- Carries a switch box on top of a press arm and earths it.
- Datum: the arm's top, and the upright centre line of the box's back, seen by the operator.
- Box: 55 wide, from height 12 to 87. Two M4 screws hold it, 9 right at height 79.5 and 9 left at height 20.
- Two M4 earth studs pass into the box, 9 left at 79.5 and 9 right at 20.
- Four lid screws go in from behind, 21 to either side at heights 18.5 and 80.5, in wells 8 mm square that are centred 0.6 farther out, both across and in height. They must stay free.
- A fuse holder with a 15 mm flange sits on the box's back, 11 right at height 65.5.
- Arm: two M5 threads 15 mm behind the box's back, 15 left and 3 right.
- Load: 100 N on a button at height 49.5.

The bracket must conduct, hold clinched studs and resist a firm thumb, so it is 3 mm S235, laser-cut, bent once and zinc plated. The foot reaches back 21 mm under its two screws, and the upright is 86 high.

Up to 13 mm the strip is 45 wide. Above that it narrows to 34, which passes between the wells of the lid screws. A 17 mm notch from the right edge clears the fuse holder, so a fuse can be changed from outside.

Under a thumb the weakest row is that of the foot's two screw holes, which leave 34 mm. The foot tips on its rear edge, so the whole moment reaches them, and 100 N on the button makes 100 × 48 / 51 = 94 MPa. At height 20, where a screw hole and a stud's hole leave 25.5 mm, it makes 100 × 29.5 / 38.3 = 77 MPa. The same push at the box's top would make about 175 there, below yield but with little to spare, so the box is no handle for lifting the press.

The model, in OpenSCAD:

```openscad
// Box bracket. Its x runs back from the box and its y to the operator's left, so places counted to the right change sign.

$fn = 96;

M4 = [4, 0.7];
M4_HOLE = 4.5;
M5_HOLE = 5.5;
ARM_TOP = 239;
BRACKET_T = 3;
BRACKET_R = 3;
BOX_H = 75;
BOX_AT = [44, 81.5, 288.5];
BOX_SCREWS = [[9, 30], [-9, -29.5]];
EARTH_STUDS = [for (i = [1:-1:0]) [-BOX_SCREWS[i][0], BOX_SCREWS[i][1]]];  // one for the mains cord's earth core, one for the coil's
FUSE_AT = [11, 16];
FUSE_NOTCH = 17;
BOX_BRACKET_W = 45;
BOX_BRACKET_NECK = 34;
BOX_BRACKET_FOOT = 21;
BOX_BRACKET_SHOULDER = 13;
BOX_BRACKET_R = 2;
FOOT_SCREWS = [-15, 3];
FOOT_SCREW_BACK = 15;

middle = BOX_AT[2] - ARM_TOP;
height = middle + BOX_H / 2 - 1;
eps = 0.01;

// Hole along +z from the origin, open at both ends.
module drill(d, depth) {
    translate([0, 0, -eps])
        cylinder(d = d, h = depth + 2 * eps);
}

// Rectangle from the origin, with only the corner at the origin rounded.
module bend(size, r) {
    hull() {
        translate([r, r]) circle(r);
        translate([r, 0]) square([size[0] - r, size[1]]);
        translate([0, r]) square([size[0], size[1] - r]);
    }
}

// Bent strip: the foot lies on z = 0 along +x, and the upright's outer face is x = 0.
module angle_strip(foot, upright, width) {
    t = BRACKET_T;
    rotate([90, 0, 0])
        linear_extrude(width, center = true)
            difference() {
                bend([foot, upright], 2 * t);
                translate([t, t]) bend([foot, upright], t);
            }
}

// The bracket seen along x: a wide foot and a neck that clears the lid screws.
module front_outline() {
    r = BOX_BRACKET_R;
    below = 3 * r;  // keeps the rounding off the foot's lower edges
    offset(r = r) offset(delta = -r)
        offset(r = -r) offset(delta = r)
            union() {
                translate([-BOX_BRACKET_W / 2, -below])
                    square([BOX_BRACKET_W, BOX_BRACKET_SHOULDER + below]);
                translate([-BOX_BRACKET_NECK / 2, -below])
                    square([BOX_BRACKET_NECK, height + below]);
            }
}

// Rounds the foot's corner on the +y side.
module foot_corner() {
    r = BRACKET_R;
    translate([BOX_BRACKET_FOOT - r, BOX_BRACKET_W / 2 - r, -eps])
        linear_extrude(BRACKET_T + 2 * eps)
            difference() {
                square(r + eps);
                circle(r);
            }
}

difference() {
    intersection() {
        angle_strip(BOX_BRACKET_FOOT, height + eps, BOX_BRACKET_W + 2 * eps);
        translate([-eps, 0, 0])
            rotate([90, 0, 90])
                linear_extrude(BOX_BRACKET_FOOT + 2 * eps)
                    front_outline();
    }

    foot_corner();
    mirror([0, 1, 0]) foot_corner();

    // clears the fuse holder
    translate([-eps, -BOX_BRACKET_NECK / 2, middle + FUSE_AT[1]])
        rotate([90, 0, 90])
            linear_extrude(BRACKET_T + 2 * eps)
                hull()
                    for (side = [-1, 1])
                        translate([side * (BOX_BRACKET_NECK / 2 - FUSE_AT[0]), 0])
                            circle(d = FUSE_NOTCH);

    for (p = BOX_SCREWS)
        translate([0, -p[0], middle + p[1]])
            rotate([0, 90, 0]) drill(M4_HOLE, BRACKET_T);
    for (p = EARTH_STUDS)
        translate([0, -p[0], middle + p[1]])
            rotate([0, 90, 0]) drill(M4[0], BRACKET_T);  // self-clinching stud
    for (x = FOOT_SCREWS)
        translate([FOOT_SCREW_BACK, -x, 0])
            drill(M5_HOLE, BRACKET_T);
}
```
